A board router's gantry stands on two of these parts, one a side (80 a year), each joining an upright 160 mm deep to two rail blocks 44 mm wide, each with 50.5 mm of steel along the rail, in wood dust. From the rail's axis (x outward) and the bridge's middle (y rearward), the blocks' M5 threads lie at x ±16, 18 mm each side of y −150 and 50; M8 screws come from above at x 55 and 89, y ±43 (upright), and x 84, y −144 and −175 (gusset); an M8 spring bolt hangs at x 122, y 80, and an M12 x 1 switch at x −32, y 60. Five cables in a row 44 mm long climb at x 105, y 0, the worst side carries 1,500 N at x 72, and the drive box leaves 308 mm of length, centred on y −50.

The load stands 50 mm outside the blocks' edge, so the plate bends: 1,500 x 50 = 75 N m. The blocks hold it only along their steel, and the front one stands clear of the upright. Even if one block's 50.5 mm took it all, 8 mm of S235 would see 75,000 / (50.5 x 8² / 6) = 139 MPa, against a yield of 235 MPa. The same 8 mm gives the M8 screws one diameter of thread, so no nuts are needed underneath.

The outline, 197 x 307 mm, is laser cut and leaves 0.5 mm at each end inside the drive box for paint. The blocks get 5.5 mm clearance holes; the others are threads, cut in a jig. A 20 x 52 mm slot passes the cables with room for a rubber edge.

Every hole goes straight through, so the same plate, turned over, serves the other side. The outline's edges are broken by 0.3 mm.

CAD program (CadQuery, mm):

```python
"""Foot plate."""

import cadquery as cq

BOTH = (-1, 1)


def row(count, pitch):
    """Evenly spaced places about zero."""
    return [(k - (count - 1) / 2) * pitch for k in range(count)]


def grid(across, along):
    """The four corners of a rectangle about zero."""
    return [(a * across / 2, b * along / 2) for a in BOTH for b in BOTH]


SKIN = 1.5
EDGE_BREAK = 0.3  # on the outline's cut edges
CLEAR = {4: 4.5, 5: 5.5, 6: 6.6, 8: 9}  # ISO 273 medium
BLOCK_HOLES = grid(36, 32)
SWITCH_D = 12
Y_RAIL_X = 1120
DOG_IN = 32
Y_SWITCH_Y = 60
FOOT_T, FOOT_MID = 8, -50
FOOT_IN, FOOT_OUT = 65, 132
FOOT_WINDOW, FOOT_WINDOW_X = (20, 52), 105  # cable way
Y_BLOCK_Y = [FOOT_MID + y for y in row(2, 200)]
BOX_W = 311
BOX_PLAY = 0.5  # at each end of the plate, for the paint; the screws draw the drive box's walls in
FOOT_W = BOX_W - 2 * (SKIN + BOX_PLAY)
PINION_Y = 25
SWING_X = 1212
SWING_T = 10
SWING_FACE = SWING_X + SWING_T
SPRING_AT = (55, -10)
SPRING_HOLE_Z = 20
BEAM_D = 160
UPRIGHT_X = 1147
UPRIGHT_W = 90
UPRIGHT_MID = UPRIGHT_X + UPRIGHT_W / 2
CLEAT_BOLTS = row(2, 34)
SEAT_Y = 43  # the upright's two rows of screws
LOWER_GUSSET = dict(leg=112, start=45, flange=42, holes=(64, 95), inset=25)
LOWER_GUSSET_X = 1229

FOOT_BLOCK_SCREWS = [(x, mid + y) for mid in Y_BLOCK_Y for y, x in BLOCK_HOLES]
CLEAT_SCREWS = [(UPRIGHT_MID + x, s * SEAT_Y) for s in BOTH for x in CLEAT_BOLTS]
LOWER_GUSSET_SCREWS = [(LOWER_GUSSET_X - LOWER_GUSSET["inset"], -BEAM_D / 2 - y) for y in LOWER_GUSSET["holes"]]
SPRING_X, SPRING_Y = SWING_FACE + SPRING_HOLE_Z, PINION_Y + SPRING_AT[0]

result = (
    cq.Workplane("XY")
    .box(FOOT_IN + FOOT_OUT, FOOT_W, FOOT_T)
    .translate(((FOOT_OUT - FOOT_IN) / 2, FOOT_MID, 0))
    .faces("|Z")
    .edges()
    .chamfer(EDGE_BREAK)
    .faces(">Z")
    .workplane(origin=(0, 0, 0))
    .pushPoints([(FOOT_WINDOW_X, 0)])
    .slot2D(*FOOT_WINDOW[::-1], angle=90)
    .cutThruAll()
    .pushPoints(FOOT_BLOCK_SCREWS)
    .hole(CLEAR[5])
    .pushPoints([(x - Y_RAIL_X, y) for x, y in CLEAT_SCREWS + LOWER_GUSSET_SCREWS + [(SPRING_X, SPRING_Y)]])
    .hole(8)
    .pushPoints([(-DOG_IN, Y_SWITCH_Y)])
    .hole(SWITCH_D)
)
```
